- Lies between a sliding steel plate and the painted outside of a switch box, so that the plate runs without scraping the paint. It travels with the plate.
- Datum: the first of two rivets with 8 mm shoulders that pass through the part. The second is 67 mm ahead.
- The plate reaches from 26 mm behind the datum to 95 ahead, and 12 and 11.5 mm to the sides. A tab runs on from one side and needs no support.
- Stroke: 13.4 mm ahead and back.
- Each rivet runs in a slot in the box, 8.3 mm wide. With the plate back, the slot reaches from 4 mm behind its rivet to 17.4 ahead. Both slots must stay covered throughout the stroke.
- Space between plate and box: 3.0 mm at most.
- Indoors, dry, switched by hand now and then. 2,000 a year.

Acetal slides on paint without grease and comes as flat sheet. The part is only an outline with two holes, so it is laser cut and needs no mould.

It is 2.5 mm thick, which leaves 0.5 mm of the 3.0 mm space as running play.

The outline is 123 x 25 mm, from 27.5 mm behind the first rivet to 95.5 ahead. Except at the tab, it stands 0.3 to 1.5 mm past the steel plate's edges, so these don't touch the paint. It also covers the slots: with the plate fully ahead, 10 mm still lies behind the first slot's end, and with the plate back, 11 mm lies beyond the second's. To the sides it covers 8 mm past each slot.

The holes are 8.2 mm, a free fit on the 8 mm shoulders, so the rivets carry the pad along. The corners are rounded to 4 mm.

CAD program (CadQuery, mm):

```python
"""Glide pad. The first rivet, the brief's datum, is at x = -94, z = 96. Ahead is +X, and the box's outside is at y = 0."""

import cadquery as cq

TAB_X = (-120, -96)
SLIDE_Z, SLIDE_RIVETS, PAD_T = 96, (-94, -27), 2.5

rivet_holes = (
    cq.Workplane("XZ")
    .pushPoints([(u, SLIDE_Z) for u in SLIDE_RIVETS])
    .circle(8.2 / 2)
    .extrude(PAD_T)
)

pad = (
    cq.Workplane("XZ")
    .center(TAB_X[0] / 2, SLIDE_Z)
    .rect(1.5 - (TAB_X[0] - 1.5), 2 * 12.5)
    .extrude(PAD_T)
    .edges("|Y")
    .fillet(4)
    .cut(rivet_holes)
)

result = pad
```
